This screw turns a bronze gear wheel that aims a robot's cameras. The cameras must stay where they point when the power is off, without a brake.

1. Wheel: 60 teeth, module 1, 62 mm tip diameter, axis 38 mm from the worm's. The point of the worm's axis that lies nearest the wheel's axis is the datum along the worm, with plus toward the motor.
2. Two 6800 bearings (10 × 19 × 5) have their inner faces at -22.5 and +29 mm.
3. Motor: its face is at +36 mm. The 5 mm shaft is 24 mm long and has a flat from 9 mm on. Its clamping must be reachable between -21 and +28 mm.
4. Up to 600 rpm and 0.26 N m; thrust up to 170 N either way.
5. Greased once, for life.
6. 240 are needed a year.

Holding without a brake asks for a flat lead, so the worm has a single start on a 16 mm pitch diameter: atan(1/16) = 3.6 degrees, below the friction angle of greased steel on bronze.

Such a thread slides all its life. It is therefore turned in C45, which takes induction hardening, and the two 10 mm bearing seats are ground after that. Shoulders at -22.5 and +29 mm carry the thrust into the bearings.

The wheel's tip circle cuts the worm's outside over about 22 mm. The thread has its full height over 20.5 mm, which covers nearly all of that, and tapers off at both ends. Beyond it the shaft narrows to 12.5 mm, which gives the tool room to run out.

The motor's shaft enters a 5 mm bore, 23 mm deep. An M4 set screw meets its flat at 22.5 mm, through a 17 mm collar that gives the thread 6 mm of metal and lies where a key can reach it. No separate coupling is needed.

The part in build123d (millimetres):

```python
"""Worm. Single start, right hand, 20 degree flanks, hardened and greased for life, with ground seats; a gap lies at +x, z = 0"""

import math
from functools import cache
from build123d import *

MODULE = 1
WORM_D = 16
BACKLASH = 0.06
LEAD = math.pi * MODULE
WORM_THREAD, WORM_NECK, WORM_COLLAR, WORM_COLLAR_D, WORM_SHOULDERS, WORM_END = 12, 12.5, (18, 27), 17, (-22.5, 29), 33.5
NEMA17_SHAFT = 5
B6800 = (10, 12.9, 19, 5)
TIGHT = 0.01


def outline(points, radius=0):
    """A polygon, its corners rounded."""
    with BuildSketch() as sketch:
        with BuildLine():
            Polyline(*points, close=True)
        make_face()
        if radius:
            fillet(sketch.vertices(), radius)
    return sketch.sketch if sketch.face().normal_at().Z > 0 else Sketch([-sketch.face()])


def seat(point, out, across=None):
    """A place at that point whose z axis points along out."""
    return Plane(point, x_dir=across, z_dir=out).location


def turned(section):
    """A section of (radius, z) corners, revolved about z."""
    return revolve(Plane.XZ * outline(section), Axis.Z, mode=Mode.PRIVATE)


@cache
def drill(d, depth, above=0):
    """A flat-bottomed hole below z = 0."""
    return Solid.make_cylinder(d / 2, depth + above, Plane.XY.offset(-depth))


def worm_section():
    (a, b), (c, d), r, tip, neck = WORM_SHOULDERS, WORM_COLLAR, (B6800[0] + TIGHT / 2) / 2, WORM_D / 2 + MODULE, WORM_NECK / 2
    return [(0, a - B6800[3]), (r - 0.4, a - B6800[3]), (r, a - B6800[3] + 0.4), (r, a), (neck, a), (neck, -WORM_THREAD - 1), (tip, 1.75 - WORM_THREAD), (tip, WORM_THREAD - 1.75), (neck, WORM_THREAD + 1), (neck, c), (WORM_COLLAR_D / 2, c), (WORM_COLLAR_D / 2, d), (neck, d), (neck, b),
            (r, b), (r, WORM_END - 0.4), (r - 0.4, WORM_END), (0, WORM_END)]


WORM_ROOT = WORM_D / 2 - 1.25 * MODULE
WORM_GAP = LEAD / 2 + BACKLASH - 2 * 1.25 * MODULE * math.tan(math.radians(20))  # at the root
WORM_SET_Z, WORM_BORE_DEPTH = sum(WORM_COLLAR) / 2, 23

high = 2.25 * MODULE + 0.5
wide = WORM_GAP / 2 + high * math.tan(math.radians(20))
gap = Plane.XZ * outline([(WORM_ROOT, -WORM_GAP / 2), (WORM_ROOT + high, -wide), (WORM_ROOT + high, wide), (WORM_ROOT, WORM_GAP / 2)])
turn = Solid.sweep(gap.face(), Wire([Edge.make_helix(LEAD, LEAD, WORM_D / 2)]), is_frenet=True)
end = WORM_END
with BuildPart() as worm:
    add(turned(worm_section()).rotate(Axis.Z, 100))
    for k in range(-5, 5):
        add(Pos(0, 0, k * LEAD) * turn, mode=Mode.SUBTRACT)
    add(turned([(0, end), (0, end - WORM_BORE_DEPTH - 1.5), (NEMA17_SHAFT / 2, end - WORM_BORE_DEPTH), (NEMA17_SHAFT / 2, end)]), mode=Mode.SUBTRACT)
    add(seat((WORM_COLLAR_D / 2, 0, WORM_SET_Z), (1, 0, 0)) * drill(4, WORM_COLLAR_D / 2, 1), mode=Mode.SUBTRACT)

result = worm.part
```
